Under each bench of an electric passenger pod is a bay with 350 V power units, which must be shut off from the cabin at the top. The opening is 585 mm wide between two steel walls and 212 mm deep between the seat rail and a cross beam behind it. Two level steel stays, 4 mm thick, cross it 83 mm either side of the middle and can carry the part. Eight leads rise through it in 25 mm grommets for a 2 mm wall, 140 mm behind the seat rail, at -160, -125, -52, -18, 20, 110, 160 and 200 mm from the middle. Nobody sits or steps on it. We need 100 a year.

This is a barrier more than a structure, so I use flat sheet. Aluminium doesn't burn, which matters between power units and passengers, and at 2 mm thick the whole cover weighs about 0.6 kg. The grommets also ask for that thickness.

The outline is 579 × 206 mm, which leaves 3 mm all round for scatter, paint and weld beads. A cover that fills the opening to 0.1 mm a side won't go in: paint alone can take that up, and no jig holds a welded opening so closely. A bead of flame-retardant elastic sealant, gunned in from above once the cover is in place, closes the joint. All eight holes lie in one row, and the closest pair leaves a 9 mm web.

Laser cutting gives outline and holes in one step, without bends or tools. The cover rests on the two stays and is bonded to them. Its ends overhang by about 205 mm, which is acceptable only because nothing but leads loads them.

CAD program (FreeCAD, mm):

```python
"""Bay cover. It closes the top of the bay under the bench. y counts from the pod's middle, so the seat rail's back is at y = 1210; z = 0 is the underside"""

import FreeCAD as App
import Part
from FreeCAD import Vector

BAY_GAP = 3  # all round, for scatter, paint and weld beads; a bead of elastic sealant closes it
NOSE_HALF = 294
ARCH_T = 1.5
TUBE = (40, 40, 1.5)
TOWER_BEAM = (60, 50, 3)
TRUNK_X = 52
TRUNK_D = 25
LINK_X = -18
BAY_T = 2
WALL_X = NOSE_HALF - ARCH_T
SEAT_RAIL_YS = (900, 1190)
AXLE_Y = 1452
RISER_Y, RISER_LANES = 1350, {"right": 160, "left": -125, "trunk": -TRUNK_X, "link": LINK_X, "button": 110, "parking": -160, "doors": 20, "lock": 200}


def holes(points, d, depth):
    return [Part.makeCylinder(d / 2, depth, point) for point in points]


def brick(xs, ys, zs):
    return Part.makeBox(xs[1] - xs[0], ys[1] - ys[0], zs[1] - zs[0], Vector(xs[0], ys[0], zs[0]))


BAY_Y = (SEAT_RAIL_YS[1] + TUBE[0] / 2 + BAY_GAP, AXLE_Y - TOWER_BEAM[0] / 2 - BAY_GAP)

part = brick((BAY_GAP - WALL_X, WALL_X - BAY_GAP), BAY_Y, (0, BAY_T))
part = part.cut(holes([Vector(x, RISER_Y, 0) for x in RISER_LANES.values()], TRUNK_D, BAY_T))

result = part
Part.show(result)
```
